Two motors sit under the roof of a welding robot's forearm, and their plugs are reached through an opening in it. This part shuts that opening.
- Opening 122 × 64 mm, in the floor of a cast recess of 146 × 88 mm with 9 mm corners. The recess has the same centre. Its floor is flat but the roof slopes both ways, so it is about 6 mm deep at one corner and only about 1.7 mm at the opposite one.
- Six M4 threads in the recess floor, in two rows 76 mm apart, 65 mm from screw to screw, centred on the opening.
- The recess stays as cast, so allow for some variation.
- The forearm is swung fast, so every gram out here counts. There is no load beyond its own weight.
- It must keep fume and dust off the plugs; sealing paste may be used.

With no load to carry and weight counting, I take 2 mm aluminium sheet, 5052-H32. The same plate in steel would weigh nearly three times as much. It is laser cut and painted.

The recess wall is left as cast, so the cover is 144 × 86 mm and has 1 mm of air all round. Its corners follow the recess at 8.75 mm. It overlaps the opening by 11 mm on every side, which gives the sealing paste a proper land and puts the screws on solid metal.

Six 4.5 mm holes match the threads, and their half millimetre of play takes up errors of drilling. The casting's variation is left to the air round the edge. A button head adds 2.2 mm, so cover and screws together are 4.2 mm high. At the deep corner of the recess they end 1.8 mm below the roof. At the shallow corner the sheet stands 0.3 mm above it and the screw head nearly 2.5 mm, which may stay, as the cover need not be flush.

CAD program (CadQuery, mm):

```python
"""Wrist plug cover. The opening's centre is at x = 341, y = 4; the underside lies on z = 0."""

import cadquery as cq

CLEAR = {3: 3.4, 4: 4.5, 5: 5.5, 6: 6.6, 8: 9, 10: 11, 12: 13.5, 16: 18}
LID = 2

ROOF_HATCH = (280, 402, -28, 36)
ROOF_HATCH_RIM = 12
ROOF_HATCH_POINTS = [(x, y) for x in (276, 341, 406) for y in (-34, 42)]


def roof_hatch(rim):
    """The opening over the wrist motors' plugs, grown by a rim."""
    x0, x1, y0, y1 = ROOF_HATCH
    return (
        cq.Sketch()
        .push([((x0 + x1) / 2, (y0 + y1) / 2)])
        .rect(x1 - x0 + 2 * rim, y1 - y0 + 2 * rim)
        .reset()
        .vertices()
        .fillet(6 + rim / 4)
    )


result = (
    cq.Workplane("XY")
    .placeSketch(roof_hatch(ROOF_HATCH_RIM - 1))
    .extrude(LID)
    .faces(">Z")
    .workplane(origin=(0, 0, 0))
    .pushPoints(ROOF_HATCH_POINTS)
    .hole(CLEAR[4])
)
```
